- Two a board, 2,000 a year: one for each line.
- The part connects the same pole of two main breakers to that line's busbar. Only one breaker is closed at a time, so up to 200 A enters at either end and leaves at the busbar.
- Three M6 bolts in a straight row, measured from one end bolt: a breaker strap at 0, the busbar at 58.5, the other breaker strap at 116.
- On the second line the same spacing runs from the opposite end.
- Straps and busbar are copper, 20 wide and 5 thick, square to the row, and run 10 past their bolts. All three lap the same face.
- Indoor air, no forced cooling.

Either arm of this bar may carry the whole 200 A, so it has the section of the conductors that it joins: 20 x 5, for 2 A/mm². At a 6.6 bolt hole 67 mm² remains, or 3.0 A/mm².

It is 136 long, 10 past each end bolt. Every joint is then a full 20 x 20 lap with about 366 mm² of contact, just over 0.5 A/mm².

The busbar's hole lies 0.5 off the middle. Turned end for end, the same piece fits the second line, so there is one part to saw and drill, and no left and right version.

Copper flat needs only a saw, a drill jig and deburring. I keep the faces flat and bare, for the bolted joints.

The model, in CadQuery:

```python
"""Link. Joins like poles of the two mains to their busbar.

The origin is midway between the end bolts; the brief's 0 is the bolt at x = -58.
"""

import cadquery as cq

MCCB_X = 58
MCCB_POLE = 35
BAR_WIDTH = 20
BAR_THICK = 5
BUS_X = 18
CLEAR = {3: 3.4, 5: 5.5, 6: 6.6}

link = (
    cq.Workplane("XY")
    .rect(2 * MCCB_X + BAR_WIDTH, BAR_WIDTH)
    .pushPoints([(-MCCB_X, 0), (BUS_X - MCCB_POLE / 2, 0), (MCCB_X, 0)])
    .circle(CLEAR[6] / 2)
    .extrude(BAR_THICK)
)

result = link
```
